The power switch of a toy drone hangs under its circuit board, too deep for a finger. This piece brings its lever out through the battery door.

Datum: the switch's underside, on the lever's axis in the off position, z up, in mm. The lever is 1.5 (x) x 2 (y) and reaches down to z -5. It slides 2 towards -y for on. A deck lies from z -0.7 to -1.45, with a slot of 4 x 6.5 centred on the travel. The door lies from z -10.7 to -11.7, with a slot of 2.6 x 5, centred likewise. Between them is a lane from x -1.8 to 2.4 and y -8.4 to 12.7.

A finger pushes at the bottom, over 11 below the switch, and mustn't tilt the lever. The piece goes on from below before the door is fitted, and must stay on. Allow for 60,000 a year.

The long lever arm is the problem: a push at the door would cock the small slider in its switch. A thin web, 11 mm long in the direction of travel, therefore fills the height between deck and door, with 0.1 mm of play above and 0.15 mm below. If the knob starts to tilt, the web's ends meet them and take the push.

The socket is 0.04 mm tighter than the lever each way, so the knob presses on. It is 0.3 mm deeper than the lever reaches, so the web meeting the deck sets how far it goes on. Once the door is shut, the knob can't drop off.

The body is 3.4 x 3.9 mm. Below it a stem of 2 x 2.4 mm passes through the door and stands 0.8 mm proud, enough for a fingertip but hard to knock. ABS is stiff and moulds accurately enough for these fits. It is injection moulded, with the socket on a core pin.

CAD program (CadQuery, mm):

```python
"""Switch knob. Carries the switch's lever down through the hatch, which keeps it on. Its web runs between deck and hatch, so that
a finger can't cock the switch's slider. Its mouth is z = 0, which lies 0.5 below the switch's underside."""

import cadquery as cq

KEEL_Z = 13
DRAFT = 0.5
DECK_TOP = 23
DECK_T = 0.75
DECK_UNDER = DECK_TOP - DECK_T
BOARD_Z = 27.2
SWITCH_SIZE = (3.7, 8.5, 3.5)
LEVER_SIZE = (1.5, 2, 5)
KNOB_SIZE, KNOB_STEM, KNOB_GAP, KNOB_PRESS, KNOB_PROUD = (3.4, 3.9, 9.8), (2, 2.4), 0.5, 0.04, 0.8
KNOB_R = 0.5
RUNNER, RUNNER_PLAY = (1.2, 11), (0.1, 0.15)  # the web that guides the knob; its play under the deck and over the hatch
KNOB_SPARE = 0.3  # past the lever's end, so that the deck sets how far the knob goes on
HATCH_T = 1

mouth = BOARD_Z - SWITCH_SIZE[2] - KNOB_GAP
length = mouth - (KEEL_Z - HATCH_T - KNOB_PROUD)

stem = (
    cq.Workplane("XY", origin=(0, 0, -KNOB_SIZE[2]))
    .placeSketch(cq.Sketch().rect(*KNOB_STEM).vertices().fillet(KNOB_R))
    .extrude(KNOB_SIZE[2] - length, taper=DRAFT)
)
runner = (
    cq.Workplane("XY", origin=(0, 0, DECK_UNDER - RUNNER_PLAY[0] - mouth))
    .slot2D(RUNNER[1], RUNNER[0], 90)
    .extrude(KEEL_Z + sum(RUNNER_PLAY) - DECK_UNDER, taper=DRAFT)
)
lever = (
    cq.Workplane("XY")
    .rect(LEVER_SIZE[0] - KNOB_PRESS, LEVER_SIZE[1] - KNOB_PRESS)
    .extrude(-(LEVER_SIZE[2] - KNOB_GAP + KNOB_SPARE))
)

knob = (
    cq.Workplane("XY")
    .placeSketch(cq.Sketch().rect(*KNOB_SIZE[:2]).vertices().fillet(KNOB_R))
    .extrude(-KNOB_SIZE[2], taper=DRAFT)
    .union(stem)
    .faces("<Z")
    .edges()
    .fillet(0.3)
    .union(runner)
)
# the upright corners between web and knob
knob = (
    knob.edges()
    .filter(
        lambda e: e.Length() > KNOB_SIZE[1]
        and abs(e.Center().x) < RUNNER[0] / 2
        and abs(e.Center().y) < KNOB_SIZE[1] / 2
    )
    .fillet(RUNNER[0] / 4)
    .cut(lever)
)
knob = knob.newObject(knob.faces(">Z").val().innerWires()[0].Edges()).chamfer(0.3)

result = knob
```
